A micro servo turns the whole arm of a small robot. This piece holds the servo upright on the robot's deck. Take the servo's output axis as the datum, with y along the servo.

- Servo: body 22.8 x 12.2 mm, centred at y = -5.3, lowered in from above until its ears rest. The ears are 32.3 x 12.2 mm overall, with 2 mm screws at y = 8.6 and -19.2.
- Its flat lead, 3.3 mm wide, leaves the +y end below the ears and has to pass as the servo goes in.
- Deck below: an opening 13.7 x 24.3 mm, centred on the servo, and 3.2 mm holes at (-13, 18), (-13, 0), (13, 0) and (13, -18). The opening's 4.2 mm wide ends make it 33.3 mm long overall; they house the nuts of the ear screws, 4 mm across flats, and keep them from turning.
- On the deck stand two screw heads, 5.5 mm across, at (-16, 27) and (-16, -27).
- The underside of the ears must lie 3 mm above the deck.
- Load: 0.15 N m of tilt from the stretched arm, in any direction, and 0.15 N m of twist at stall.
- Indoor use. 2,000 a year.

The ears have to sit 3 mm up, so a flat plate cut from 3 mm acrylic sheet sets the height by itself and needs no tool.

The window is 23.3 x 12.7 mm, 0.5 mm larger than the servo's body each way. A 4.2 mm wide notch runs 1.3 mm past each end and lets the lead through during fitting. Separate holes for the ear screws would just break into these notches and leave sharp points. One slot, 2.2 mm wide, therefore serves both screws and opens into the notches.

The worst tilt is across the ears, where each screw takes 0.15 N m / (2 x 6.1 mm) = 12 N, which is light for the sheet. The outline is 35 x 49 mm with 4.5 mm corners, which clear the two screw heads on the deck by 0.37 mm. It leaves 4.2 mm of acrylic beyond the slot's nearer end and 2.9 mm beside the four 3.2 mm deck holes.

CAD program (FreeCAD, mm):

```python
"""Base plate."""

import FreeCAD as App
import Part
from FreeCAD import Vector

SHEET = 3
FREE_M2 = 2.2
FREE_M3 = 3.2
LEAD_NOTCH = (1.3, 4.2)  # at the end of a window: passes the lead as the servo goes through
SERVO_L = 22.8
SERVO_W = 12.2
EAR_PITCH = 27.8
SERVO_NOSE = 6.1
SERVO_MID = SERVO_L / 2 - SERVO_NOSE
WINDOW = (SERVO_L + 0.5, SERVO_W + 0.5)
BASE_PLATE, BASE_PLATE_R = (35, 49), 4.5
BASE_SCREWS = [(-13, 18), (-13, 0), (13, 0), (13, -18)]


def holes(diameter, *points):
    return [Part.makeCylinder(diameter / 2, SHEET, Vector(x, y, 0)) for x, y in points]


def block(size, x, y):
    return Part.makeBox(size[0], size[1], SHEET, Vector(x - size[0] / 2, y - size[1] / 2, 0))


def slot(pitch, width, x, y):
    r = width / 2
    low, high = y - pitch / 2, y + pitch / 2
    a, b = Vector(x + r, low, 0), Vector(x + r, high, 0)
    c, d = Vector(x - r, high, 0), Vector(x - r, low, 0)
    outline = Part.Wire([
        Part.LineSegment(a, b).toShape(),
        Part.Arc(b, Vector(x, high + r, 0), c).toShape(),
        Part.LineSegment(c, d).toShape(),
        Part.Arc(d, Vector(x, low - r, 0), a).toShape(),
    ])
    return Part.Face(outline).extrude(Vector(0, 0, SHEET))


plate = block(BASE_PLATE, 0, 0)
corners = [e for e in plate.Edges if e.BoundBox.ZLength > SHEET / 2]
plate = plate.makeFillet(BASE_PLATE_R, corners)

plate = plate.cut(block(WINDOW[::-1], 0, -SERVO_MID))
plate = plate.cut(block((LEAD_NOTCH[1], WINDOW[0] + 2 * LEAD_NOTCH[0]), 0, -SERVO_MID))
plate = plate.cut(slot(EAR_PITCH, FREE_M2, 0, -SERVO_MID))  # for the ear screws
for hole in holes(FREE_M3, *BASE_SCREWS):
    plate = plate.cut(hole)

result = plate.removeSplitter()
Part.show(result)
```
